A caster wheel's hub is open on its inboard side, and this piece shuts it for good once the generator is in. Zero is the tread's middle plane, inboard negative, mm.

The hub is glass-filled nylon 6. Its mouth is 43.4 across down to -10.85, then 43.0 from -10.7 to a ledge at -7.5, and 41.7 past the ledge. Your piece carries a 608 bearing (22 x 7) from -11.5 to -4.5; the ring's stop at -4.5 sets the bearing span.

The generator's steel cup has its face at -4.5, ±0.2, from radius 13.7 to 18, and its teeth stand at radius 12.4. An O-ring, 26.5 x 2.65, has to press on that face and take up the scatter. A magnet, 24 across, comes to -3.3 at worst.

The bearing brings 220 N, and 440 N for a moment. The caster's body comes as close as -12.1. 200,000 a year.

The stop for the bearing has to land true without adjustment, so the lid is welded down to the hub's ledge. It is moulded in the hub's own nylon. Its rim is 43.3 mm, guided by the mouth and 0.3 mm larger than the step, which makes a shear joint for ultrasound. The seam is π x 43 x 2 = 270 mm², so 440 N is 1.6 MPa on it. Ahead of the rim the nose is 42.5 mm across, which leaves a gap for the melt.

The bearing's seat is moulded at 21.95 mm. Its shoulder is 1 mm wide, and the lip behind it ends at -3.7, 0.4 mm from the magnet and inside the teeth.

Twelve ribs stiffen a 2.5 mm face. They stop 0.4 mm short of the cup and are notched for the O-ring, leaving it 2.1 mm: a squeeze of 0.55 mm, or 0.35 to 0.75 mm over the scatter.

The model, in FreeCAD:

```python
"""Hub lid. It carries the inboard bearing, and its ribs press the O-ring on the armature."""

import math
import FreeCAD as App
import Part
from FreeCAD import Vector

WHEEL_R = 32
WHEEL_X = 20  # middle of the caster to middle of a tread
TREAD_HALF, TREAD_RISE = 12, 14  # half axes of the tread's ellipse
FACE_Z = 10.8  # flat outer face
TREAD_R = WHEEL_R - TREAD_RISE
EDGE_ANGLE = math.degrees(math.asin(FACE_Z / TREAD_HALF))
RIM_R = TREAD_R + TREAD_RISE * math.cos(math.radians(EDGE_ANGLE))  # where tyre and hub meet
WHEEL_BEARING = (8, 22, 7)  # 608, sealed
SEAT_GRIP = 0.05  # a bearing's seat is moulded this much under size, so that the ring can settle along it
SEAT_LEAD, SHOULDER, LIP = 0.2, 1, 0.8  # flare of a seat's mouth; width and thickness of its shoulder
DRAFT, ROOT_R, RIB_T = 1, 0.8, 1.6
KNURL_HALF = 8
SHIM_T = 0.5
MAGNET_D = 24
INBOARD_Z = KNURL_HALF + SHIM_T - WHEEL_X
SLEEVE_Z = INBOARD_Z + WHEEL_BEARING[2]
AIR_GAP = 0.4
BOARD_R = 20.5
BOARD_PLAY = 0.2
CROWN_R = 26  # top of the hub's crown, under the tyre
RECESS_R = BOARD_R + BOARD_PLAY  # the generator drops in from the inboard face
LID_R = 21.65
LEDGE_Z = -7.5
WELD_BITE = 0.15
TRAP_W, TRAP_L = 0.25, 1.2  # the melt runs into this gap ahead of the rim
ORING_CORD = 2.65
ORING_SQUEEZE = 0.55
ORING_ROOM_D = (26.7, 33.6)  # it is stretched on the lid's boss, in notches of the ribs
HUB_WALL = 2.5
SEAT_BOSS_R = 13.4
RIBS = 12
CUP_PLAY = 0.4  # the lid bears on the O-ring, clear of the generator's cup
WELD_R = LID_R - WELD_BITE
ORING_Z = SLEEVE_Z - ORING_CORD + ORING_SQUEEZE  # the notches' floor

ORIGIN, AXIS = Vector(0, 0, 0), Vector(0, 0, 1)


def ribbed_ring(inner, outer, ribs, z, inset=0):
    """One of the hollows between two round walls and their ribs, in plan at z, with its outline drawn in by inset."""
    pitch = 2 * math.pi / ribs
    root_y, root_r = RIB_T / 2 + ROOT_R, ROOT_R - inset

    def root(wall, way):
        """Points of a rounded corner, from the wall to the rib; way points from the wall into the hollow."""
        centre = Vector(math.sqrt((wall + way * ROOT_R) ** 2 - root_y ** 2), root_y, 0)
        to_wall = Vector(centre).normalize() * -way
        to_rib = Vector(0, -1, 0)
        middle = (to_wall + to_rib).normalize()
        return [centre + d * root_r + Vector(0, 0, z) for d in (to_wall, middle, to_rib)]

    def across(p):
        """The same point at the next rib."""
        c, s = math.cos(pitch), math.sin(pitch)
        return Vector(p.x * c + p.y * s, p.x * s - p.y * c, p.z)

    def halfway(r):
        return Vector(r * math.cos(pitch / 2), r * math.sin(pitch / 2), z)

    a = root(inner, 1) + root(outer, -1)[::-1]
    b = [across(p) for p in reversed(a)]
    curves = [
        Part.Arc(a[0], a[1], a[2]),
        Part.LineSegment(a[2], a[3]),
        Part.Arc(a[3], a[4], a[5]),
        Part.Arc(a[5], halfway(outer - inset), b[0]),
        Part.Arc(b[0], b[1], b[2]),
        Part.LineSegment(b[2], b[3]),
        Part.Arc(b[3], b[4], b[5]),
        Part.Arc(b[5], halfway(inner + inset), a[0]),
    ]
    return Part.Wire([c.toShape() for c in curves])


def drum():
    """The hub's outside, before it is cored."""
    width, rise = RIM_R - TREAD_R, TREAD_HALF - FACE_Z
    edge_r = (width ** 2 + rise ** 2) / (2 * rise)  # tangent to the flat face
    half = math.atan2(rise, width)
    edge_mid = Vector(TREAD_R + edge_r * math.sin(half), 0, -TREAD_HALF + edge_r * (1 - math.cos(half)))
    top, top_mid = Vector(RIM_R, 0, FACE_Z), Vector(0, 0, FACE_Z)
    bottom_mid, tread = Vector(0, 0, -TREAD_HALF), Vector(TREAD_R, 0, -TREAD_HALF)
    rim = Vector(RIM_R, 0, -FACE_Z)
    curves = [
        Part.LineSegment(top, top_mid),
        Part.LineSegment(top_mid, bottom_mid),
        Part.LineSegment(bottom_mid, tread),
        Part.Arc(tread, edge_mid, rim),
        Part.Arc(rim, Vector(CROWN_R, 0, 0), top),
    ]
    return Part.Face(Part.Wire([c.toShape() for c in curves])).revolve(ORIGIN, AXIS, 360)


def shoulder(z, way, clear=0):
    """A 608 seat's floor at z, and its lip, which reaches into the armature; way points to the seat's mouth."""
    seat, nose = (WHEEL_BEARING[1] - SEAT_GRIP) / 2, MAGNET_D / 2 + AIR_GAP / 2
    return [(seat, z + way * (WHEEL_BEARING[2] - 2 * SEAT_LEAD)), (seat, z), (seat - SHOULDER, z), (seat - SHOULDER, z - way * LIP),
            (nose, z - way * LIP), (nose, z + way * clear)]


nose, ribs, inner, outer = WELD_R - TRAP_W, SLEEVE_Z - CUP_PLAY, ORING_ROOM_D[0] / 2, ORING_ROOM_D[1] / 2

floor_z = HUB_WALL - TREAD_HALF
inset = (SLEEVE_Z - floor_z) * math.tan(math.radians(DRAFT))
hollow = Part.makeLoft([
    ribbed_ring(SEAT_BOSS_R, LID_R - HUB_WALL, RIBS, SLEEVE_Z),
    ribbed_ring(SEAT_BOSS_R, LID_R - HUB_WALL, RIBS, floor_z, inset),
], True, True)
hollows = [hollow.rotated(ORIGIN, AXIS, i * 360 / RIBS) for i in range(RIBS)]

profile = [
    (WHEEL_BEARING[1] / 2 + SEAT_LEAD, -TREAD_HALF), *shoulder(SLEEVE_Z, -1, CUP_PLAY), (inner, ribs), (inner, ORING_Z),
    (outer, ORING_Z), (outer, ribs), (RECESS_R - SEAT_LEAD, ribs), (RECESS_R, LEDGE_Z), (nose, LEDGE_Z),
    (nose, LEDGE_Z - TRAP_L), (LID_R, LEDGE_Z - TRAP_L), (LID_R, -TREAD_HALF),
]
outline = Part.makePolygon([Vector(r, 0, z) for r, z in profile + profile[:1]])
lid = Part.Face(outline).revolve(ORIGIN, AXIS, 360)
lid = lid.common(drum()).cut(hollows).removeSplitter()

result = lid
Part.show(result)
```
